The cable and air hose to a robot's gripper wear out first, so they unplug at the wrist. Please design the piece that holds the two couplings.

It stands on a 6 mm steel plate that has two 6.6 mm holes, 24 mm apart, for M6 × 16 screws from behind. The couplings are bought. Each has a body with 12 mm of M16 × 1.5 thread and a hexagon of 19 mm across flats on one side. Their axes must run parallel to the plate and square to the line between the two holes, one 25 mm and the other 50 mm above the plate.

People pull plugs here in a hurry: allow 100 N along the upper coupling. Wet and dusty surroundings. One per robot, 800 a year.

The couplings bring their own threads, so the holder can be a plain tapped block. It is sawn from 6061 flat bar, drilled, tapped, tumbled and anodised.

It is 12 mm thick, exactly the length of the couplings' thread. The two M16 × 1.5 threads go right through. At 25 mm pitch the hexagons, 22 mm over their corners, clear each other by 3 mm. The block is 36 mm wide and 64 mm high, which leaves 6 mm of metal above the upper thread and 10 mm at each side.

Two M6 threads in the foot are 12 mm deep, and the screws fill 10 mm of that. They lie to either side of the lower coupling's thread and miss it. A 100 N pull at 50 mm height rocks the block over half its 12 mm foot, which asks about 830 N of the two screws together. That is little for M6.

The part in FreeCAD (millimetres):

```python
"""Coupling block."""

import FreeCAD as App
import Part
from FreeCAD import Vector

PITCH = {6: 1, 16: 1.5}
PX = Vector(1, 0, 0)
NZ = Vector(0, 0, -1)

COUPLING_BLOCK = (12, 36, 64)
# points, up, d, depth
COUPLING_CUTS = {
    "foot threads": ([Vector(0, s * 12, 0) for s in (-1, 1)], NZ, 6, 12),
    "couplers": ([Vector(COUPLING_BLOCK[0] / 2, 0, z) for z in (25, 50)], PX, 16, COUPLING_BLOCK[0] + 3),
}


def cutter(d, depth):
    """What one machined feature takes away, with its mouth at the origin."""
    pitch = PITCH[d]
    r, core, deep = d / 2, (d - pitch) / 2, depth + 2 * pitch
    corners = [
        (0, -deep - 0.6 * core),
        (core, -deep),
        (core, -depth),
        (r, -depth),
        (r, 0),
        (0, 0),
    ]
    points = [Vector(x, 0, z) for x, z in corners]
    section = Part.Face(Part.makePolygon(points + points[:1]))
    return section.revolve(Vector(0, 0, 0), Vector(0, 0, 1), 360)


def aim(point, up):
    return App.Placement(point, App.Rotation(Vector(0, 0, 1), up))


size = COUPLING_BLOCK
part = Part.makeBox(*size, Vector(-size[0] / 2, -size[1] / 2, 0))

for points, up, d, depth in COUPLING_CUTS.values():
    tool = cutter(d, depth)
    for point in points:
        part = part.cut(tool.transformed(aim(point, up).toMatrix()))

result = part.removeSplitter()
Part.show(result)
```
